- Holds the ratchet of a hoist's load brake; if it lets go, the load falls.
- Datum: ratchet axis; angles anticlockwise from x.
- Ratchet: 24 teeth, 5 mm thick, 32 mm tip radius, 28.5 mm root radius, 1.1 mm root fillets. The radial holding face stands at 75 degrees and pushes anticlockwise. The back of the next tooth rises from 78 degrees at the root to 88 at the tip.
- Pivot: fixed 8 mm shaft at (-10, 41), with 5.3 mm between its collar and its circlip.
- A 1 mm spring leg stands upright at (4.7, 38.4) and presses the pawl inward.
- A cover wall passes 10 mm outside the pivot, at y = 51.
- Two pawls share 44 N m at proof load, but either must hold it alone: about 1.5 kN at the tooth.
- It clicks over every tooth while lifting. Light grease.
- 40,000 a year.

Everything here depends on the beak staying in the tooth. The tooth pushes at right angles to its radial face, along a line that passes about 6 mm inside the pivot. The load therefore draws the pawl in, and the spring only has to start it.

The pawl is a flat 5 mm piece, as thick as the ratchet, with 0.3 mm of play on its shaft. I blank it from 16MnCr5, shave the outline so that the holding face is square across its full thickness, and case harden it 0.5 mm deep against the clicking.

The beak reaches to 0.05 mm from the tooth's root. Its point has a 1.2 mm radius, to clear the 1.1 mm fillet there. That leaves about 2.2 mm of flat face: 1,500 / (2.2 x 5) = 136 MPa. Its back leans to clear the next tooth.

Round the 8.2 mm hole is a boss of 9 mm radius, which leaves 4.9 mm of steel and stays 1 mm off the cover. A straight outer flank runs from boss to beak and takes the spring leg.

The part in FreeCAD (millimetres):

```python
"""Pawl, drawn from its pivot: the ratchet axis lies at (10, -41)."""

from math import cos, radians, sin

import FreeCAD as App
import Part
from FreeCAD import Vector

PLAY = 0.2  # of a journal in a punched hole
THICK_PLATE = 5
RATCHET_TIP = 32
RATCHET_ROOT = 28.5
ROOT_R = 1.1
PAWL_ANGLE = 75
PAWL_AT = (-10, 41)
PAWL_R = 9
PAWL_SHAFT_D = 8


def polar(radius, angle):
    return Vector(radius * cos(radians(angle)), radius * sin(radians(angle)), 0)


def upright(shape, point):
    middle = Vector(point.x, point.y, THICK_PLATE / 2)
    return min(shape.Edges, key=lambda e: e.CenterOfMass.distanceToPoint(middle))


pivot = Vector(*PAWL_AT, 0)
beak = [
    p - pivot
    for p in (
        polar(RATCHET_TIP + 0.6, PAWL_ANGLE + 13),
        polar(RATCHET_ROOT + 0.05, PAWL_ANGLE + 2.6),
        polar(RATCHET_ROOT + 0.05, PAWL_ANGLE + 0.05),
        polar(RATCHET_TIP + 2, PAWL_ANGLE + 0.05),
    )
]

outline = [Vector(0, 0, 0), polar(PAWL_R - 0.5, -55), *beak, polar(PAWL_R, 46)]
arm = Part.Face(Part.makePolygon(outline + outline[:1])).extrude(Vector(0, 0, THICK_PLATE))
arm = arm.makeFillet(ROOT_R + 0.1, [upright(arm, beak[2])])
arm = arm.makeFillet(2, [upright(arm, beak[3])])
boss = Part.makeCylinder(PAWL_R, THICK_PLATE)
bore = Part.makeCylinder((PAWL_SHAFT_D + PLAY) / 2, THICK_PLATE)

result = arm.fuse(boss).cut(bore).removeSplitter()
Part.show(result)
```
